- Walls mains electrics off from propane valves in one housing. Leaking gas must not get through.
- 500 a year.
- Datum: centre line, floor's top face, and y from the housing's front edge.
- Gas side: a valve block across the housing, rear face at y 202; a safety valve in the rear left corner, right face at x −82.
- Electrics: behind y 234 and to the right of x −66.
- Right side wall: inside at x 125.6 by y 214, spreading 1.75°. Rear wall: inside at y 440, outside at y 442; its top edge is 81.5 mm up, and the cover's lip hangs behind it.
- Cover underside: 171 mm up at y 214, rising 8.5° to a corner at y 299 (183.6 up, rounded 59 mm), then falling 35°. It carries foam tape 3 mm thick, which ends at y 436.5.
- Leads cross 94.7 mm up, in membrane grommets for 12 mm holes: six at x −60, −24, 6, 36, 66 and 96; two toward the safety valve at y 329.5 and 369.5.

The electrics fill the rear right corner, so the wall is an L: across the housing at y 214.5, then back along x −78 to the rear wall. I fold it from one sheet, because a joint at the corner would be one more path for gas.

The top edge follows the cover's slope, crest and fall along the long leg, 2 mm below it. There the 3 mm foam tape is squeezed by a third.

An 11 mm flange at each end lies on the side and rear walls for spot welds. Spots don't seal, so sealer goes along the joints with the housing.

Both flanges run up to the wall's top edge. If they stopped short, by 4.8 mm at the side wall and 8.7 at the rear wall, they would leave openings up to 3.9 mm wide for gas. The rear flange's top falls 2.7 mm with the cover, because a level one would strike it.

At the floor both flanges start 3 mm up, to clear the 2 mm radius of the housing's bend. That leaves two openings up to 3.9 mm wide, just where propane gathers. Sealer fills both: it is pressed in from the gas side until it shows on the electrics' side.

I ask the cover's designer to run the foam tape on 5.5 mm, to y 442, over the rear wall's top edge to the cover's lip, or gas passes round its end. As drawn, gas can still get through: the model doesn't have the sealer or the longer tape yet.

The eight leads get 12 mm holes, all at one height and well above the floor, where propane would gather.

It is 1.9 mm DC01, laser-cut with the curved edge and holes in the flat. Both flanges are folded first and the corner last, while the brake can still reach them.

The part in CadQuery (millimetres):

```python
"""Bulkhead. It walls the electrics off from the gas train. Seam sealer closes its joints with the housing.
The origin lies on the centre line, 320.5 in front of the housing's front edge and 20.9 under the floor's top face."""

import math
import cadquery as cq


def sin(angle):
    return math.sin(math.radians(angle))


def cos(angle):
    return math.cos(math.radians(angle))


def tan(angle):
    return math.tan(math.radians(angle))


SHEET = 1.9
STOUT = 2.28
BEND_R = 2
FEED_PITCH, FEED_MIDDLE = 60, 36  # the three valves' pitch, and the x of their row's middle
FEED_X = {"Outer": FEED_MIDDLE + FEED_PITCH, "Middle": FEED_MIDDLE - FEED_PITCH, "Inner": FEED_MIDDLE}
FRONT_Y = 320.5
REAR_Y = 762.5
FLOOR_Z = 19
FLOOR_TOP = FLOOR_Z + SHEET
FRONT_HALF = 121
TAPER = 1.75
WALL_FLANGE = 11
COVER_Z, COVER_RISE, CREST_Y, CREST_R, PANEL_SLOPE = 160.8, 8.5, 620, 60, 35
GROMMET_X = {"couples": 6, "spark": 66}
GROMMET_HOLE = 12
BULKHEAD_X = -78
BULKHEAD_Y = 535
TAPE_GAP = 2
MANIFOLD_H = 57.15
MANIFOLD_TOP = FLOOR_TOP + MANIFOLD_H
BONNET_H = 30
WAYS_X, WAYS_Y = {**FEED_X, **GROMMET_X, "sensor": -60}, {"pick-up": 650, "hold": 690}  # the leads' ways through the bulkhead
MOTOR_H = 15
WAYS_Z = MANIFOLD_TOP + BONNET_H + MOTOR_H / 2


def half_width(y):
    return FRONT_HALF + (y - FRONT_Y) * tan(TAPER)


def under_cover(gap, start, end):
    """A wall's top edge, gap under the cover: y and z of its start, of the crest with its radius, and of its end."""
    drop = STOUT / 2 + gap
    mitre = drop / cos((PANEL_SLOPE + COVER_RISE) / 2)
    lean = (PANEL_SLOPE - COVER_RISE) / 2
    y = CREST_Y - mitre * sin(lean)
    z = COVER_Z + (CREST_Y - FRONT_Y + STOUT / 2) * tan(COVER_RISE) - mitre * cos(lean)
    return [(start, z - (y - start) * tan(COVER_RISE)), (y, z, CREST_R - drop), (end, z - (end - y) * tan(PANEL_SLOPE))]


t, corner = SHEET, BEND_R + SHEET


def fold(plane, angle, height):
    """A bend about plane's origin, from its -y towards its +x, and the flange beyond it."""

    def at(radius, turn):
        return radius * sin(turn), -radius * cos(turn)

    return (
        cq.Workplane(plane)
        .moveTo(*at(corner, 0))
        .threePointArc(at(corner, angle / 2), at(corner, angle))
        .polarLine(WALL_FLANGE, angle)
        .polarLine(t, angle + 90)
        .lineTo(*at(BEND_R, angle))
        .threePointArc(at(BEND_R, angle / 2), at(BEND_R, 0))
        .close()
        .extrude(height)
    )


wall_end = half_width(BULKHEAD_Y) - corner * tan(45 - TAPER / 2) - t / cos(TAPER)
leg_end = BULKHEAD_X + corner
start, end = BULKHEAD_Y + corner, REAR_Y - t - corner
(_, top), (crest_y, crest_z, crest_r), (_, eave) = under_cover(TAPE_GAP, BULKHEAD_Y + t / 2, end)
low = FLOOR_TOP + BEND_R + 1  # clear of the housing's bend; sealer fills the openings under the flanges
side_h, rear_h = top - low, eave - low  # up to the wall's top edge, or gas would pass over the flanges

# The wall and its leg, seen from above
plan = (
    cq.Workplane("XY", origin=(0, 0, FLOOR_TOP))
    .moveTo(wall_end, BULKHEAD_Y)
    .lineTo(leg_end, BULKHEAD_Y)
    .tangentArcPoint((-corner, corner))
    .lineTo(BULKHEAD_X, end)
    .lineTo(BULKHEAD_X + t, end)
    .lineTo(BULKHEAD_X + t, start)
    .tangentArcPoint((BEND_R, -BEND_R))
    .lineTo(wall_end, BULKHEAD_Y + t)
    .close()
    .extrude(crest_z - FLOOR_TOP)
)

# Their top edge follows the cover
bulkhead = (
    cq.Workplane("YZ", origin=(BULKHEAD_X, 0, 0))
    .polyline([
        (BULKHEAD_Y, FLOOR_TOP),
        (end, FLOOR_TOP),
        (end, eave),
        (crest_y, crest_z),
        (start, top),
        (BULKHEAD_Y, top),
    ])
    .close()
    .extrude(wall_end - BULKHEAD_X)
    .edges(">Z")
    .fillet(crest_r)
    .intersect(plan)
)

side = fold(cq.Plane((wall_end, start, low), (1, 0, 0), (0, 0, 1)), 90 - TAPER, side_h)
side = side.faces(">Y").edges("#Z").fillet(2)
rear = fold(cq.Plane((leg_end, end, eave), (0, 1, 0), (0, 0, -1)), 90, rear_h)
rear = rear.faces(">X").edges("#Z").fillet(2)
bulkhead = bulkhead.union(side).union(rear)

# The rear flange's top falls with the cover; the laser cuts it square, at the height of its outer face.
bulkhead = bulkhead.cut(
    cq.Workplane("YZ")
    .polyline([(end, eave), (REAR_Y, eave - (REAR_Y - end) * tan(PANEL_SLOPE)), (REAR_Y, eave + 1)])
    .close()
    .extrude(FRONT_HALF, both=True)
)

# The leads' ways, through the wall and through the leg
bulkhead = bulkhead.cut(
    cq.Workplane("XZ", origin=(0, BULKHEAD_Y, WAYS_Z))
    .pushPoints([(x, 0) for x in WAYS_X.values()])
    .circle(GROMMET_HOLE / 2)
    .extrude(1.5 * t, both=True)
)
bulkhead = bulkhead.cut(
    cq.Workplane("YZ", origin=(BULKHEAD_X, 0, WAYS_Z))
    .pushPoints([(y, 0) for y in WAYS_Y.values()])
    .circle(GROMMET_HOLE / 2)
    .extrude(1.5 * t, both=True)
)

result = bulkhead
```
